To make both front wheels of a slow ride-on vehicle steer together, a link joins the arms of their two steering knuckles. It runs between two bought ball joints whose centres lie 844 mm apart with the wheels straight. Each joint has an M12 stud that points toward the other and ends 54 mm from its ball's centre, and a 6 mm thick lock nut goes on that stud. When one wheel strikes a kerb, the link is pushed or pulled with 2.8 kN. The wheels' toe must be adjustable at fitting. The link lies under the bodywork, in dust and the odd splash. Sixty are made a year.

The load is small, but it also pushes, so buckling sets the diameter. An 18 mm round bar has a second moment of 5,150 mm⁴. Over 844 mm it buckles at π² × 210,000 × 5,150 / 844² = 15 kN, five times the kerb load.

Solid S355 bright bar needs only sawing to 768 mm and tapping at both ends. A tube would need threaded plugs welded in.

- **Ends:** M12 threads 23 mm deep take 16 mm of each stud, and the rest is room for adjustment. The bar leaves 3 mm of wall round the thread.
- **Toe:** both threads have the same hand, so turning the bar alone changes nothing. A ball joint is taken off its arm and turned by half turns, 0.9 mm each, and then locked with its nut.

Paint keeps rust off.

The part in OpenSCAD (millimetres):

```openscad
// Tie rod.

$fn = 96;

KINGPIN_Y = 470;
TIE_ARM = [125, -48];
ROD_END_REACH = 38;
ROD_D = 18;

THREAD_D = 12;
PITCH = 1.75;
TAP_DRILL = 10.2;
SCREW_LENGTH = 20;
thread_depth = ceil(SCREW_LENGTH + 1.25 * PITCH);

TIE_Y = KINGPIN_Y + TIE_ARM[1];

eps = 0.5;

// Blind tapped hole with the tap drill's run-out, going up z from its mouth.
module tap() {
    translate([0, 0, -eps])
        cylinder(d = THREAD_D, h = thread_depth + eps);
    translate([0, 0, thread_depth - 1])
        cylinder(d = TAP_DRILL, h = 1 + ceil(2 * PITCH));
}

// Along x between two rod ends whose balls lie span apart.
module steering_rod(span) {
    difference() {
        translate([ROD_END_REACH, 0, 0])
            rotate([0, 90, 0])
                cylinder(d = ROD_D, h = span - 2 * ROD_END_REACH);
        translate([ROD_END_REACH, 0, 0])
            rotate([0, 90, 0])
                tap();
        translate([span - ROD_END_REACH, 0, 0])
            rotate([0, -90, 0])
                tap();
    }
}

steering_rod(2 * TIE_Y);
```
